The foam float of an underwater vehicle chips when it touches the ship's side. This part protects most of its stern face.

Seen from outside, measured from the middle of the face's bottom edge:

- The flat area to cover runs from 325 mm left to 97 mm right, and is 650 mm high. A separate panel, 5 mm thick, carries on to the right; the two should be flush.
- Lifting slings pass under the float in channels 35 mm wide and 25 high. Two of them come out here, at the middle and 230 mm to the left. They must stay open and have no sharp inner corners.
- The foam can't hold screws.
- It should weigh next to nothing in water.
- It meets 600 bar, salt, sun, and -10 to 45 °C.
- The float is painted as a whole afterwards.
- Two a year.

ABS is tough, takes paint and adhesive, and is barely denser than sea water. This piece holds 1.4 L: about 1.4 kg in air, but only some 35 g in water. A steel skin would cost foam to carry.

The sheet is solid and 5 mm thick, flush with the panel beside it. With no hollow inside, the pressure has nothing to crush. It is glued flat to the float, which backs it everywhere, so a knock is spread rather than carried by the sheet alone.

At two a year it is routed from sheet as a plain rectangle, 422 x 650 mm. Two notches in the bottom edge, 35 wide and 25 deep, match the sling channels. Their upper corners have a 10 mm radius, which a router cuts directly and which gives a sling no sharp corner to catch on. A sling turns upward over the outer edge of its notch when it lifts the float, which weighs over half a tonne, and a square edge could cut it. That edge therefore has a 4 mm radius, all round both notches, run with a rounding cutter; the 5 mm sheet has room for little more. Many slings are thicker than 4 mm, and for them such an edge still counts as sharp, so the slings also need cut-resistant sleeves there; plain wear sleeves only stop chafing. The same radius is asked of the designer of the float's other panels with sling notches. Paint goes on with the rest of the float.

CAD program (CadQuery, mm):

```python
"""Float stern facing."""

import cadquery as cq

FLOAT_H = 650
FLOAT_FACE = 325
FLOAT_SEAM = 97
CHANNEL_W, CHANNEL_H, CHANNEL_PITCH, CHANNEL_R = 35, 25, 230, 10
SKIN_T = 5
SLING_R = 4  # on the outer edge of each notch, over which a loaded sling turns upward
left = -FLOAT_FACE
right = FLOAT_SEAM

notches = (
    cq.Workplane("XY")
    .rarray(CHANNEL_PITCH, 1, 3, 1)
    .rect(CHANNEL_W, 2 * CHANNEL_H)
    .extrude(SKIN_T)
    .edges("|Z")
    .fillet(CHANNEL_R)
)

facing = (
    cq.Workplane("XY", origin=(left, 0, 0))
    .box(right - left, FLOAT_H, SKIN_T, centered=False)
    .cut(notches)
)

# The outer face is toward +z; only the edges of the notches lie between these heights
facing = (
    facing.faces(">Z")
    .edges()
    .filter(lambda edge: 1 < edge.Center().y < CHANNEL_H + 1)
    .fillet(SLING_R)
)

result = facing
```
